Twelve M16 screw heads sit in a round recess on the outer face of a robot's lower arm, on a Ø156 circle in Ø26 counterbores, just below the recess floor. Around the same centre is a Ø100 opening. We want a lid, 200 a year, that keeps dust off all this and comes away when the screws are checked. The recess is 268 mm across at its floor, with a 10 mm radius in the corner, and has three M5 threads on Ø202. There is no grease or pressure behind the lid, only knocks from outside.

Nothing here needs a formed or sealed lid, so it is a flat disc, laser-cut from 3 mm mild steel and painted. That thickness shrugs off a knock and lies flat without ribs.

The counterbores reach out to Ø182. At Ø220 the disc overlaps them by 19 mm all round and leaves 9 mm of metal from the screw circle to its edge. It also stays 24 mm clear of the recess wall, so it never rides up on the corner radius, and fingers can get at the edge. Three 5.5 mm holes match the threads. The screw heads below are already sunk, so the disc needs no spacers.

The part in OpenSCAD (millimetres):

```openscad
// Elbow cover.

$fn = 96;

sheet = 3.04;
cover_d = 220;
screw_circle = 202;
screw_count = 3;
screw_clear = 5.5;  // M5
eps = 0.01;

module ring(circle_d, count, turn = 0) {
    for (k = [0 : count - 1])
        rotate([0, 0, turn + 360 * k / count])
            translate([circle_d / 2, 0, 0])
                children();
}

difference() {
    cylinder(d = cover_d, h = sheet, $fn = 360);

    // tip cover screws
    ring(screw_circle, screw_count)
        translate([0, 0, -eps])
            cylinder(d = screw_clear, h = sheet + 2 * eps);
}
```
